When the mower backs into its station, a tongue 57 mm wide slides into this holder and meets a spring contact at each side. The mower never arrives quite straight.

Origin: middle of the holder's back; z towards the tongue, y across, mm. Two chassis bosses meet the back at y ±22, with 4.2 mm screws that also clamp the contacts' feet inside. Each contact is bronze strip, 10 wide and 0.3 thick. Its tab passes out through the back at y ±13. Its leaf rises near y ±31, bows in to meet the tongue, and rests its tip against a wall at y ±34.4, z 33. The leaf may bend by at most 1.3.

The shell's opening is 64 × 22, and its wall begins at z 50 in the middle. The tail is round, so at the lower corners of the holder's mouth the wall begins near z 41. The current is 1.3 A at 28 V, in a place that gets wet. 40,000 a year.

The holder has to guide, insulate and protect the leaves. PBT-GF30 does all three: it insulates when damp, keeps its size and stands a warm contact.

It is an open box, 35 mm deep with 2.2 mm walls, and the leaves' tips press on its side walls just inside the mouth. The bent leaf sets the depth: bent by 1.3 mm it straightens, and its tip climbs about 0.8 mm, from z 33.2 to z 34. That would be the very rim of a box 34 mm deep; this one keeps the tip about 1 mm inside. It leaves 15 mm to the shell in the middle and about 6 mm at the mouth's lower corners. When the shell is lowered over the box, the tail's lower edge would only just clear the sides of a 34 mm deep mouth. This one stands about 1 mm in its way, so the shell must be held 1.5 mm back until that edge has passed.

Four ribs do the guiding, one above and one below each leaf. They flare at the mouth at about 25° to catch a crooked tongue, then narrow to a throat 57.6 mm wide. The tongue is left 0.3 mm at each side, so it cannot push one leaf flat and miss the other. The ribs take the knocks, not the bronze. They stand 11.6 mm apart at the mouth, so the tongue must be at least 15 mm high, or it could slip between them.

The floor has two 4.6 mm screw holes and two slots for the tabs. Walls and ribs draw towards the mouth with 0.5° to 1° of draft, and the floor's holes and slots are straight but only 2.2 mm deep, so a two-plate mould without slides makes it.

CAD program (build123d, mm):

```python
"""Contact holder."""

import math
from build123d import *

PORT_H = 22
CLEAR = 4.6
DRAFT = 0.75
CHASSIS_DRAFT = 1.5
RIB_T = 1.8
HOLDER_L = 35  # keeps the tip of a fully bent leaf about 1 mm inside the mouth
HOLDER_W = 68
HOLDER_WALL = 2.2
CONTACT_W = 10
CONTACT_SCREW_Y = 22
CONTACT_TAB_Y = 13
THROAT_W, THROAT_L, THROAT_RIB = 57.6, 22, 6.5  # ribs above and below the leaves steer the tongue to the middle and limit their travel


def tan(degrees):
    return math.tan(math.radians(degrees))


def both(points):
    """Each place on the left and on the right."""
    return [(x, side * y) for x, y in points for side in (-1, 1)]


def rod(d, z0, z1, at=(0, 0)):
    return Solid.make_cylinder(d / 2, abs(z1 - z0), Plane((*at, min(z0, z1))))


def rib(a, b, root, tip, thickness=RIB_T, draft=DRAFT):
    """A drafted rib from a to b; thickness is that of its tip."""
    way, grow = Vector(b) - Vector(a), 2 * abs(tip - root) * tan(draft)
    planes = [Plane((Vector(a) + Vector(b)) / 2 + Vector(0, 0, z), x_dir=way, z_dir=(0, 0, 1)) for z in (root, tip)]
    return Solid.make_loft([Wire.make_rect(way.length + g, thickness + g, p) for g, p in zip((grow, 0), planes)], ruled=True)


def rounded_box(length, width, radius, root, tip, at=(0, 0), draft=CHASSIS_DRAFT):
    """A drafted block with round corners, of these sizes at its root."""
    with BuildPart() as block:
        with BuildSketch(Plane((*at, root), x_dir=(1, 0, 0), z_dir=(0, 0, tip - root))):
            RectangleRounded(length, width, radius)
        extrude(amount=abs(tip - root), taper=draft)
    return block.solid()


def holder_body(wall):
    """About the port's axis; z = 0 is its back."""
    grow = 2 * (HOLDER_WALL - wall) + 0.8
    return rounded_box(PORT_H + grow, HOLDER_W + grow, 4 + HOLDER_WALL - wall, HOLDER_L, wall, draft=1)


with BuildPart() as holder:
    add(holder_body(0))
    add([holder_body(HOLDER_WALL), *(rod(CLEAR, 0, HOLDER_WALL, p) for p in both([(0, CONTACT_SCREW_Y)]))], mode=Mode.SUBTRACT)
    with Locations(both([(0, CONTACT_TAB_Y + 0.5)])):
        Box(CONTACT_W + 0.4, 3.4, 2 * HOLDER_WALL, mode=Mode.SUBTRACT)
    for side in (-1, 1):
        funnel = Plane((0, side * THROAT_W / 2, THROAT_L), z_dir=(0, side * (HOLDER_L - THROAT_L), THROAT_W / 2 - HOLDER_W / 2 - 0.8))
        add([rib((x, side * THROAT_W / 2), (x, side * (HOLDER_W / 2 + 1)), HOLDER_WALL - 1, HOLDER_L, 1.4, 0.5).translate((0, side * (HOLDER_L - THROAT_L) * tan(0.5), 0)).split(funnel) for x in (-THROAT_RIB, THROAT_RIB)])

result = holder.part
```
